Four upright posts keep a robot's lifting plate from shifting sideways, and each slides in one of these. Heights are from the seat, a machined face 60 mm across with a 28 mm H7 hole, 5.5 mm deep, in a steel base. The post is 20 mm in diameter and runs in two wrapped bushes, 23 mm outside and 25 mm long. Its lower end travels from 8.5 to 68.5 mm, and the plate's underside from 218.5 to 278.5 mm. When the robot brakes with a full shelf, two posts may take it all, about 320 N each at the plate. A web stands 37 mm from the axis. Production needs 1,200 a year, for dusty indoor use.

The worst moment comes with the plate raised and the post's end 68.5 mm above the seat. The lower bush therefore starts at 70 mm, where the post still fills it, and the upper one ends near the top of a 150 mm sleeve. That sets their middles 54.5 mm apart and leaves 68.5 mm below the lowered plate.

The sleeve is turned from 6061-T6 bar, so that spigot, seat and bush bore share one axis. The bush bore is 23 mm and 80 mm deep. Below it the bore narrows to 22.5 mm, a step that stops the lower bush and clears the post.

The tube is 32 mm outside. Above the flange, 320 N at 267 mm bends it to about 35 MPa. A flange 58 mm across and 11 mm thick takes four M5 screws, and a 5 mm spigot centres it in the base.

The model, in CadQuery:

```python
"""Guide sleeve."""

import cadquery as cq

SLEEVE_H = 150
SLEEVE_FLANGE = 11
SLEEVE_BOLT_R = 22.5
SLEEVE_BORE_L = 80
SLEEVE_SPIGOT = (28, 5)
CLEAR = {3: 3.4, 4: 4.5, 5: 5.5, 6: 6.6, 8: 9, 10: 11}
LEAD_IN = 0.5


def half_section(points):
    """(radius, z) points of a round piece."""
    return cq.Workplane("XZ").polyline(points).close()


spigot, low = SLEEVE_SPIGOT[0] / 2 - 0.01, -SLEEVE_SPIGOT[1]
sleeve = (
    half_section([(11.25, low), (spigot - LEAD_IN, low), (spigot, low + LEAD_IN), (spigot, 0), (29, 0), (29, SLEEVE_FLANGE), (16, SLEEVE_FLANGE), (16, SLEEVE_H - 1), (15, SLEEVE_H),
                  (12, SLEEVE_H), (11.5, SLEEVE_H - LEAD_IN), (11.5, SLEEVE_H - SLEEVE_BORE_L), (11.25, SLEEVE_H - SLEEVE_BORE_L)])  # 23 H7 for two bushes
    .revolve(360, (0, 0, 0), (0, 1, 0))
    .copyWorkplane(cq.Workplane("XY", origin=(0, 0, SLEEVE_FLANGE)))
    .polarArray(SLEEVE_BOLT_R, 45, 360, 4)
    .hole(CLEAR[5])
)

result = sleeve
```
